Above the circuit board of a robot joint, a support must hold a small brake solenoid and a grommet for the wires that leave the hollow axis. Looking along that axis, four M3 posts stand on a 96 mm circle at 45°, 135°, 225° and 315°. The solenoid is 13 mm in diameter, centred 31 mm out at 0°, with M2 threads 4.5 mm either side of its centre along the same radial line and a 4 mm hand knob that passes through the support. The grommet needs a central 14 mm hole in 1.5 mm material. Solenoid and spring push with about 3 N, fingers must reach the board's plugs, and the cap around the support is 107 mm wide inside; 4,500 a year.

The grommet fixes the thickness at 1.5 mm, and the small load lets that thickness do the whole job. I laser cut the part from 5052-H32 aluminium and tumble it, so wires don't meet a sharp edge.

A full disc would cover the board's plugs. I cut a spider instead: a 32 mm hub with four arms, 8 mm wide, out to the posts. The spaces between them leave all seven of the board's plugs in reach. Two of the sockets stand about 30 mm from the axis at 45° and 315°. Straight arms would lie right over them, and the 9 mm between board and arm are too low for fingers. So these two arms bend round the sockets, on the side away from the solenoid, and their centre lines stay at least 10 mm from the sockets' centres. Both plugs then lie in the open spaces beside the solenoid. The arm ends lie 52 mm from the axis, 1.5 mm inside the cap.

A fifth arm, 13 mm wide, matches the solenoid's diameter and backs its whole end face. It has a 4.6 mm hole for the knob and two 2.4 mm screw holes. These leave the solenoid a little room to be lined up with the brake before its screws are tightened.

The post holes are 3.4 mm, with 2.3 mm of metal on each side.

The model, in build123d:

```python
"""Large harness plate."""

import math
from collections import namedtuple
from functools import cache
from build123d import *

CLEARANCE = {2: 2.4, 3: 3.4, 4: 4.5, 5: 5.5, 8: 9}
BAND_WALL = 2
WALL = 4
CAP_FLOOR = 2
LIP = 1.5
BOARD, SHEET, BOARD_POST, PLATE_POST = 1.6, 1.5, 17, 9
PRELOAD = 1
STAR_LIFT, STAR, LINING, PRESSURE_PLATE, WAVE, SHIM = 5, 2, 0.5, 1, 1.5, 0.5  # brake stack above the deck
CLUTCH_FACE = 5
SOLENOID_D = 13
SOLENOID_SCREW_R = 4.5
KNOB_D = 4
ARM_BENDS = {45: [(14, 31)], 315: [(14, -31)]}  # by the post's angle: these arms pass round two of the board's sockets
READER = 0.9
READ_GAP = 0.6


class Joint:
    """One size of joint. Its z runs from the output seam to the cap, its x toward the branch."""

    def __init__(self, **sizes):
        self.sizes = sizes
        self.r, self.mouth, self.deck, self.sleeve_r = sizes["r"], sizes["mouth"], sizes["deck"], sizes["sleeve_r"]
        self.web_end, self.race_length, self.case_length = sizes["web_end"], sizes["race_length"], sizes["case_length"]
        self.spline_length, self.spline_screw, self.pilot_length = sizes["spline_length"], sizes["spline_screw"], sizes["pilot_length"]
        self.carrier_flange, self.carrier_spigot = sizes["carrier_flange"], sizes["carrier_spigot"]
        self.winding, self.stack = sizes["winding"], sizes["stack"]
        self.bearing_width, self.journal_r, self.circlip = sizes["bearing_width"], sizes["journal_r"], sizes["circlip"]
        self.post_r, self.post_angles, self.cap_post = sizes["post_r"], sizes["post_angles"], sizes["cap_post"]
        self.pin_r, self.pin_angle, self.grommet_hole = sizes["pin_r"], sizes["pin_angle"], sizes["grommet_hole"]
        self.branch_r = self.r - 0.5
        self.room_r = self.r - WALL
        self.skirt_r = self.r - BAND_WALL
        self.skirt_end = self.mouth - 0.3
        self.slide_r = self.room_r + 1
        self.race_end = self.web_end + self.race_length
        self.shaft_seal = self.race_end + 3
        self.spline_front = self.web_end + self.case_length
        self.spline_back = self.spline_front + self.spline_length
        self.shoulder = self.spline_back + self.carrier_flange
        self.ring_top = self.shoulder + 2 * self.spline_screw
        self.carrier_end = self.shoulder + self.carrier_spigot
        self.stator_front = self.carrier_end + 0.5
        self.stack_front = self.stator_front + self.winding
        self.stack_back = self.stack_front + self.stack
        self.stator_back = self.stack_back + self.winding
        self.front_bearing = self.spline_back + self.pilot_length + LIP + PRELOAD
        self.rear_bearing = self.deck - LIP - self.bearing_width
        self.tail_r = self.journal_r - 0.5
        self.star = self.deck + STAR_LIFT
        self.clutch_r = self.tail_r + CLUTCH_FACE
        self.linings = (self.star - LINING, self.star + STAR)
        self.pressure_plates = (self.linings[0] - PRESSURE_PLATE, self.linings[1] + LINING)
        self.wave = self.pressure_plates[0] - WAVE
        self.cam = (self.spline_front - 1, self.spline_back - 1)
        self.clips = (self.wave - SHIM - self.circlip, self.pressure_plates[1] + PRESSURE_PLATE, self.cam[0] - self.circlip)
        self.bearing_spacer = round(self.clips[0] - self.deck + LIP, 1)
        self.board = self.deck + BOARD_POST
        self.motor_track = self.board - READER - READ_GAP
        self.output_track = self.board + BOARD + READER + READ_GAP
        self.plate = self.board + BOARD + PLATE_POST
        self.cap_seat = self.plate + SHEET + self.cap_post + CAP_FLOOR
        self.pad_x, self.pad_z = self.sleeve_r + 4, self.deck - 6
        self.posts = [polar(self.post_r, a) for a in self.post_angles]
        self.pin = polar(self.pin_r, self.pin_angle)


def polar(r, angle):
    return r * math.cos(math.radians(angle)), r * math.sin(math.radians(angle))


def spaced(count, first=None):
    """Angles of an even circle; by default it straddles +x."""
    return [(180 / count if first is None else first) + 360 * k / count for k in range(count)]


LARGE = Joint(
    name="Large", r=58, axis=74, face=62, mouth=12, rim=2.5, blend=20, low=92, high=136,
    top=150, slant=5.5, crown=12, draft=3.5, dish_r=39, dish_floor_r=0, dish=4, post_r=48, post_angles=(45, 135, 225, 315), marked=False,
    bonded=False, spigot_r=50, spigot_bore_r=43, socket=12, web_end=17,
    seam_screws=10, seam_screw=4, seam_screw_length=12, seam_z=7, dowel_d=3, dowel_length=8,
    gear="size 25", gear_grams=(480, 300, 680, 50, 150), case_r=44.5, case_length=34, race_r=40, race_length=15, tilt=230,
    spline_r=53.5, spline_length=10, pilot_r=33.5, pilot_length=3, cup_r=31.3, centre_r=10, seal_r=16, seal_width=4,
    spline_screws=10, spline_screw=5, spline_screw_length=50, spline_screw_r=49, spline_screw_seat=23,
    out_screws=8, out_screw=8, out_screw_length=16, out_screw_r=21, out_oring=24,
    motor="85 x 29, 48 V, 1.9 N m at 14 A, 3.4 N m at 25 A peak, 3000 rpm, with thermistor", motor_grams=(520, 200),
    carrier_flange=3, carrier_spigot=3, stator_r=42.5, stator_bore_r=27.5, stack=20, winding=4.5, sleeve_r=46.5, deck=103,
    bearing="6805", journal_r=12.5, bearing_r=18.5, bearing_width=7, inner_ring_r=14.4, hub_r=22.5, preload_strip=0.35,
    rotor_seat_r=14, shaft_bore_r=10.25, flat=11.2, circlip=1.2, groove_r=11.45, tube_r=9.5, tube_bore_r=8,
    waves=4, wave_width=4.5, wave_strip=0.45, wave_free=2,  # 185 N: the star slips at 1.9 N m, 190 N m at the joint
    pin_r=31, pin_angle=0, coil_angle=225, lead_r=36, lead_angle=157, lead_hole=9, ring_r=(16, 22), reader_angle=90,
    leads=(16, 2.1, 14), bundle_d=3.5, grommet_hole=14, board_r=52, board_flat=41, cooled=True, rated=140, peak=204,
    cap_standoff="Short cap standoff", cap_post=5,
)
DOWN = (0, 0, -1)
Bore = namedtuple("Bore", "at along d depth thread sink reamed", defaults=(0, 0, False))


def axial(r, angles, z, along, d, depth, **more):
    return [Bore((*polar(r, a), z), along, d, depth, **more) for a in angles]


def point(frame, *at):
    return tuple((frame * Pos(*at)).position)


def direction(frame, *way):
    return tuple((frame * Pos(*way)).position - frame.position)


def moved(frame, bores):
    return [b._replace(at=point(frame, *b.at), along=direction(frame, *b.along)) for b in bores]


def solenoid_frame(j):
    return Rot(0, 0, j.pin_angle) * Pos(j.pin_r, 0, j.plate)


SOLENOID_THREADS = axial(SOLENOID_SCREW_R, spaced(2, 0), 0, DOWN, 2, 4.5, thread=4)


@cache
def make_harness_plate(j):
    """A spider on the posts: it carries the solenoid, and the trunk's plugs pass its hole before the split grommet goes in."""
    with BuildPart() as plate:
        with BuildSketch():
            Circle(j.post_r / 3)
            for angle in j.post_angles:
                way = [(0, 0), *ARM_BENDS.get(angle, []), polar(j.post_r, angle)]
                for start, end in zip(way, way[1:]):
                    SlotCenterPoint((Vector(start) + Vector(end)) / 2, end, 8)
            with Locations(polar(j.pin_r / 2 + 1, j.pin_angle)):
                SlotCenterToCenter(j.pin_r + 2, SOLENOID_D, rotation=j.pin_angle)
            Circle(j.grommet_hole / 2, mode=Mode.SUBTRACT)
            with Locations(*j.posts):
                Circle(CLEARANCE[3] / 2, mode=Mode.SUBTRACT)
            with Locations(j.pin):
                Circle(KNOB_D / 2 + 0.3, mode=Mode.SUBTRACT)
            with Locations(*[b.at[:2] for b in moved(solenoid_frame(j), SOLENOID_THREADS)]):
                Circle(CLEARANCE[2] / 2, mode=Mode.SUBTRACT)
        extrude(amount=SHEET)
    return plate.part


result = make_harness_plate(LARGE)
```
